This is the small pulley of the last belt stage in a robot's tool rotation. It sits on the lower end of an intermediate shaft.

- Shaft end: 14 mm, reaching 27 mm beyond a spacer ring 20 mm across. A 5 × 5 × 16 mm key is sunk 3 mm into it.
- A screw in the shaft's end, with a 20 mm washer, must clamp the pinion against the ring.
- Belt: HTD 5M, 25 mm wide; 20 teeth here, 50 on the large pulley, 110 mm between centres. It starts 2 mm from the ring.
- The large pulley keeps the belt on at the side away from the ring; this one must do so at the ring's side.
- Peak torque 7.2 N·m, 1,040 rpm, reversing constantly.
- 300 a year, in a closed room.

Twenty teeth share the work here against fifty on the other pulley, so each meshes 2.5 times as often. That speaks for 7075 over a softer alloy. The pinion is turned, toothed on the mill, broached for the key and anodised.

It is 27.5 mm long, half a millimetre more than the shaft end, so the washer clamps the pinion and not the shaft. A rib 37 mm across and 1.5 mm thick stands at the ring's end. The other end is open, since the large pulley guides the belt there. The teeth take up the remaining 26 mm.

The keyway reaches 9.3 mm from the axis and leaves about 3.6 mm of metal under the nearest tooth gap. At peak the key presses with 7,200 / 8 = 900 N on some 11 × 2 mm, or 41 MPa, which the alloy carries easily.

The part in build123d (millimetres):

```python
"""Spline pinion, drawn upside down: z = 0 is the face against the spacer ring, and z runs toward the shaft's lower end."""

import math
from build123d import *

LEAD_IN = 0.5
BELT_PITCH = 5
PITCH_LINE = 0.57
GROOVE = 3.2
GROOVE_SUNK = 0.55
TIP_RADIUS = 0.45
SPLINE_BELT_W = 25
RIB_H = 1.5
RIB_OVER = 3
SPLINE_TEETH = (20, 50)
MOTOR_SHAFT = 14


def pitch_d(teeth):
    return teeth * BELT_PITCH / math.pi


def tip_d(teeth):
    return round(pitch_d(teeth) - 2 * PITCH_LINE, 2)


PINION_H = RIB_H + SPLINE_BELT_W + 1
KEY = 5
KEYWAY = 9.3


def rim_d(teeth):
    """A pulley's diameter before its teeth are cut."""
    return round(tip_d(teeth)) + 4


def rib_d(teeth):
    return round(tip_d(teeth)) + 2 * RIB_OVER


def tip_centre(teeth):
    """The centre of the radius that leads from the gap on +x to the next tooth's tip."""
    gap, centre, apart = tip_d(teeth) / 2 - GROOVE_SUNK, tip_d(teeth) / 2 - TIP_RADIUS, GROOVE / 2 + TIP_RADIUS
    return Vector(centre, 0).rotate(Axis.Z, math.degrees(math.acos((gap**2 + centre**2 - apart**2) / (2 * gap * centre))))


HIGH = (Align.CENTER, Align.CENTER, Align.MAX)


def chamfered(points):
    """Points (diameter, z); a third number breaks that corner."""
    out = []
    for before, point, after in zip(points[-1:] + points[:-1], points, points[1:] + points[:1]):
        here = Vector(point[0] / 2, point[1])
        if len(point) == 2:
            out.append(point)
            continue
        for other in (before, after):
            end = here + (Vector(other[0] / 2, other[1]) - here).normalized() * point[2]
            out.append((round(2 * end.X, 3), round(end.Y, 3)))
    return out


def section(points, x=0):
    """Half the section of a round piece, from points (diameter, z)."""
    return Face(Wire.make_polygon([(x + d / 2, 0, z) for d, z in chamfered(points)]))


def drill(*patterns):
    """Cuts holes from the part that is being built."""
    for holes in patterns:
        with Locations(holes.places()):
            Cylinder(holes.d / 2, holes.depth, align=HIGH, mode=Mode.SUBTRACT)
            if holes.drill_depth > holes.depth:
                Cylinder(holes.drill / 2, holes.drill_depth, align=HIGH, mode=Mode.SUBTRACT)


def tooth_outline(teeth):
    """Round gaps that flare into the tips."""
    radius, corner = tip_d(teeth) / 2, tip_centre(teeth)
    gap = Vector(radius - GROOVE_SUNK, 0)
    inward, outward = (gap - corner).normalized(), corner.normalized()
    flank = [corner + way * TIP_RADIUS for way in (inward, (inward + outward).normalized(), outward)]
    other = [Vector(point.X, -point.Y) for point in flank[::-1]]
    arcs = [other, (other[2], gap - Vector(GROOVE / 2, 0), flank[0]), flank, (flank[2], Vector(radius, 0).rotate(Axis.Z, 180 / teeth), other[0].rotate(Axis.Z, 360 / teeth))]
    return Face(Wire([Edge.make_three_point_arc(*[point.rotate(Axis.Z, 360 * k / teeth) for point in arc]) for k in range(teeth) for arc in arcs]))


def pulley(points, teeth, low, high, *patterns, keyed=False):
    """A turned blank, with teeth cut between two heights."""
    with BuildPart() as piece:
        revolve(section(points), Axis.Z)
        with BuildSketch(Plane.XY.offset(low)):
            Circle(rib_d(teeth) / 2 + 1)
            add(tooth_outline(teeth), mode=Mode.SUBTRACT)
        extrude(amount=high - low, mode=Mode.SUBTRACT)
        if keyed:
            Box(KEYWAY, KEY, max(z for _, z, *_ in points), align=(Align.MIN, Align.CENTER, Align.MIN), mode=Mode.SUBTRACT)
        drill(*patterns)
    return piece.part


def ribbed(teeth, low, high):
    """Rib and rim. The two pulleys of a belt have their ribs on opposite sides."""
    return [(rib_d(teeth), low), (rib_d(teeth), low + RIB_H), (rim_d(teeth), low + RIB_H), (rim_d(teeth), high)]


def spline_pinion_section():
    return [(MOTOR_SHAFT, 0, LEAD_IN), *ribbed(SPLINE_TEETH[0], 0, PINION_H), (MOTOR_SHAFT, PINION_H, LEAD_IN)]


result = pulley(spline_pinion_section(), SPLINE_TEETH[0], RIB_H, PINION_H, keyed=True)
```
